Needed: the right-hand finger of a small robot gripper, 150 a year. It is turned by a servo and drives the left finger. It holds 40 mm balls and foam cubes of up to 20 g. Datum: its pivot axis, at the underside of the left finger's teeth; x forward, y left, z up; mm.
- Servo horn, from above: lower face z 1.9, arm 1.5 thick, tapering from 5.6 to 4.4 wide, tip hole 1.6 wide and 8.8 out. Its 6.8 hub has a recess in the lower face, 4.4 wide and 0.8 deep. The horn may point any way.
- Left finger: pivot at y 22, turns equally and oppositely; its teeth span z 0 to 4.
- Travel: 60°, from wide open until the tips nearly meet at y 11.
- Above z 5.1 the arm's block fills x ±5, out to a round end at y −14.
- Stay within 60 of the pivot.
- Torque: 0.06 N·m holding, 0.16 at stall, half of it passed on.

Equal and opposite motion over a 22 mm spacing calls for two equal gears of 11 mm pitch radius. I use module 1 and cut nine teeth of a 22-tooth wheel into the finger itself. At stall a tooth carries 0.08 / 0.011 = 7.3 N, about 5.5 MPa on the 4 mm face. PETG, printed flat and solid, takes that along its layers.

The body is an open frame 4 mm thick. Only the gripping wall and the C-shaped neck that joins it are taller: both are 10 mm high and 2 mm thick, and the wall is 33 mm long. This high part starts just over 14 mm from the pivot, so it swings past the arm's block. On a 40 mm object the wall stands about 6 to 10° from straight ahead, closing in towards the tip.

The horn lies in a pocket with 0.2 mm of play. A 4.2 mm spigot enters its recess and centres the teeth on the shaft. The centre screw passes a 2.4 mm hole. The tip screw cuts its thread through a 1.6 mm hole into finger and horn alike, which removes the play.

The model, in CadQuery:

```python
"""Driven finger, drawn 8° in from wide open."""

from math import acos, cos, degrees, radians, sin, tan
import cadquery as cq

SIDES = (1, -1)  # left, right
PRINT_CLEAR, PILOT = 2.4, 1.6  # in plastics, for 2 mm screws
SHOULDER_L = 5
LEAD_IN = 0.3
SERVO_FRONT = 4.1
TOWER_H = 4
SPLINE_L = 3.3
SPLINE_END = SERVO_FRONT + TOWER_H + SPLINE_L
HORN_HUB_D, HORN_SOCKET, HORN_WEB, HORN_H, HORN_T = 6.8, 2.8, 1, 4.6, 1.5
HORN_ROOT_W = 5.6
HORN_TIP_W = 4.4
HORN_PLAY = 0.2
HORN_RECESS_D = 4.4
GRIP_HORN_L = 8.8
HORN_FACE = SPLINE_END - HORN_SOCKET + HORN_H
LIFT_Z = 33.4
YOKE_H = 10
COLLAR_PROUD = 0.2
MODULE, TEETH, PRESSURE_ANGLE, BACKLASH = 1, 22, 20, 0.25
SECTOR_TEETH, FIRST_TOOTH = 9, 11.5
PITCH_R = MODULE * TEETH / 2
ROOT_R = PITCH_R - 1.25 * MODULE
FINGER_T, FINGER_H, FINGER_WALL, FINGER_WEB = 4, 10, 2, 5.6
NECK_AT, NECK_BORE_R, NECK_PLATE_R = (6, 18.2), 2.9, 8.3
JAW_AT, JAW_ANGLE, JAW_L, TIP_W, TIP_T = (8.5, 19.2), 24.5, 33.4, 3.8, 1.7
BAR_W, BAR_ANGLE, LEG_ANGLE, ELBOW_R = 2.3, 5, 78, 8.5
THROAT_ANGLE, NECK_END_ANGLE, WINDOW_R, FINGER_EDGE = 26, -68, 0.6, 0.4
SLIT_END = 11
GRIP_HORN_ANGLE = 48
FINGER_PLAY = 0.1
YOKE_TOP, YOKE_BOTTOM = LIFT_Z + YOKE_H / 2, LIFT_Z - YOKE_H / 2
FINGER_Z = YOKE_BOTTOM - COLLAR_PROUD - SHOULDER_L + FINGER_PLAY


def polar(r, angle, at=(0, 0)):
    return at[0] + r * cos(radians(angle)), at[1] + r * sin(radians(angle))


def tooth():
    """One involute tooth on +x."""
    base_r, tip_r = PITCH_R * cos(radians(PRESSURE_ANGLE)), PITCH_R + MODULE

    def involute(r):
        return degrees(tan(acos(base_r / r)) - acos(base_r / r))

    half = 90 / TEETH - degrees(BACKLASH / 4 / PITCH_R) + involute(PITCH_R)
    radii = [base_r + (tip_r - base_r) * k / 4 for k in range(5)]
    left, right = [[polar(r, s * (half - involute(r))) for r in radii] for s in SIDES]
    return (
        cq.Workplane("XY")
        .moveTo(*left[0])
        .spline(left[1:], includeCurrent=True)
        .lineTo(*right[-1])
        .spline(right[-2::-1], includeCurrent=True)
        .lineTo(*polar(ROOT_R - 0.5, -half - 0.6))
        .lineTo(*polar(ROOT_R - 0.5, half + 0.6))
        .close()
        .extrude(FINGER_T)
    )


def finger_blank(first_tooth):
    """Toothed sector, open frame, C-shaped neck and gripping wall."""
    jaw = cq.Workplane("XY", origin=(*JAW_AT, 0)).transformed(rotate=(0, 0, JAW_ANGLE))
    neck = cq.Workplane("XY", origin=(*NECK_AT, 0))
    tip = polar(JAW_L, JAW_ANGLE, JAW_AT)
    heel = polar(TIP_W, JAW_ANGLE + 90, tip)

    def frame(inset):
        """The frame's rear leg, elbow and outer bar, inset from their outer edge."""
        root = polar(ROOT_R - inset, LEG_ANGLE + 90)
        end = polar(inset, BAR_ANGLE - 90, heel)
        dx, dy = end[0] - root[0], end[1] - root[1]
        leg_l = (dx * sin(radians(BAR_ANGLE)) - dy * cos(radians(BAR_ANGLE))) / sin(radians(BAR_ANGLE - LEG_ANGLE))
        return root, polar(leg_l, LEG_ANGLE, root), end

    throat = polar(NECK_BORE_R + FINGER_WALL, NECK_END_ANGLE, NECK_AT)

    root, elbow, end = frame(BAR_W)
    window = (
        cq.Workplane("XY")
        .polyline([polar(SLIT_END, LEG_ANGLE, root), NECK_AT, end, elbow])
        .close()
        .extrude(FINGER_T)
        .edges(cq.selectors.NearestToPointSelector((*elbow, FINGER_T / 2)))
        .fillet(ELBOW_R - BAR_W)
        .cut(neck.circle(NECK_PLATE_R).extrude(FINGER_T))
        .cut(jaw.box(2 * JAW_L, 2 * FINGER_WEB, FINGER_T, centered=(False, True, False)))
    )
    corners = sorted(window.edges("|Z").vals(), key=lambda e: e.Center().y)
    window = window.newObject([corners[0], corners[1], corners[-1]]).fillet(WINDOW_R)

    mouth = (
        cq.Workplane("XY")
        .polyline([NECK_AT, throat, polar(JAW_L, 0, throat), tip, polar(-1, JAW_ANGLE, JAW_AT)])
        .close()
        .extrude(FINGER_H)
        .union(cq.Workplane("XY", origin=(*NECK_AT, 0)).circle(NECK_BORE_R).extrude(FINGER_H))
    )

    wall = (
        cq.Workplane("XY", origin=(*NECK_AT, 0))
        .circle(NECK_BORE_R + FINGER_WALL)
        .extrude(FINGER_H)
        .union(
            jaw.polyline(
                [
                    (0, 0),
                    (JAW_L, 0),
                    (JAW_L, TIP_W),
                    (JAW_L - TIP_T, TIP_W),
                    (JAW_L - TIP_T, FINGER_WALL),
                    (0, FINGER_WALL),
                ]
            )
            .close()
            .extrude(FINGER_H)
        )
        .cut(mouth)
    )

    root, elbow, end = frame(0)
    finger = (
        cq.Workplane("XY")
        .moveTo(*root)
        .threePointArc(polar(ROOT_R, -90), polar(ROOT_R, THROAT_ANGLE))
        .lineTo(*throat)
        .lineTo(*NECK_AT)
        .lineTo(*JAW_AT)
        .lineTo(*tip)
        .lineTo(*end)
        .lineTo(*elbow)
        .close()
        .extrude(FINGER_T)
        .edges(cq.selectors.NearestToPointSelector((*elbow, FINGER_T / 2)))
        .fillet(ELBOW_R)
    )
    for k in range(SECTOR_TEETH):
        finger = finger.union(tooth().rotate((0, 0, 0), (0, 0, 1), first_tooth - k * 360 / TEETH))
    finger = finger.cut(window).cut(mouth).union(wall)

    upright = finger.edges("|Z")
    ends = [
        upright.edges(cq.selectors.NearestToPointSelector((*at, FINGER_H / 2))).val()
        for at in (tip, heel, JAW_AT, polar(NECK_BORE_R, NECK_END_ANGLE, NECK_AT))
    ]
    return finger.newObject(ends).fillet(FINGER_EDGE)


seat = YOKE_TOP - HORN_FACE - FINGER_Z
horn_tip = polar(GRIP_HORN_L, -GRIP_HORN_ANGLE)

# the horn's pocket has a lead-in, and runs out through the inner edge
root_w, tip_w = HORN_ROOT_W / 2 + HORN_PLAY, HORN_TIP_W / 2 + HORN_PLAY
run_out = GRIP_HORN_L + 2 * HORN_TIP_W
pocket = (
    cq.Workplane("XY")
    .circle(HORN_HUB_D / 2 + HORN_PLAY)
    .extrude(FINGER_T - seat)
    .union(
        cq.Workplane("XY")
        .polyline(
            [
                (0, -root_w),
                (GRIP_HORN_L, -tip_w),
                (run_out, -tip_w),
                (run_out, tip_w),
                (GRIP_HORN_L, tip_w),
                (0, root_w),
            ]
        )
        .close()
        .extrude(FINGER_T - seat)
    )
    .rotate((0, 0, 0), (0, 0, 1), -GRIP_HORN_ANGLE)
    .translate((0, 0, seat))
    .union(
        cq.Workplane("XY", origin=(*horn_tip, seat)).box(
            HORN_TIP_W, 2 * HORN_T, FINGER_T - seat, centered=(False, True, False)
        )
    )
)
finger = finger_blank(FIRST_TOOTH).mirror("XZ").cut(pocket)
finger = (
    finger.edges()
    .filter(
        lambda e: abs(e.Center().z - FINGER_T) < 0.01
        and (e.Center() - cq.Vector(0, 0, FINGER_T)).Length < GRIP_HORN_L - 1
    )
    .chamfer(LEAD_IN)
)

# a spigot in the horn's recess centres the teeth and lies under the screw's head
spigot = (
    cq.Workplane("XY", origin=(0, 0, seat))
    .circle((HORN_RECESS_D - HORN_PLAY) / 2)
    .extrude(HORN_H - HORN_SOCKET - HORN_WEB)
    .faces(">Z")
    .chamfer(LEAD_IN)
)
finger = finger.union(spigot)
finger = finger.copyWorkplane(cq.Workplane("YX")).cskHole(PRINT_CLEAR, PRINT_CLEAR + 2 * LEAD_IN, 90)

# the tip screw cuts its thread through finger and horn alike, and pins them without play
finger = finger.copyWorkplane(cq.Workplane("YX", origin=(*horn_tip, 0))).cskHole(PILOT, PILOT + 2 * LEAD_IN, 90)

result = finger
```
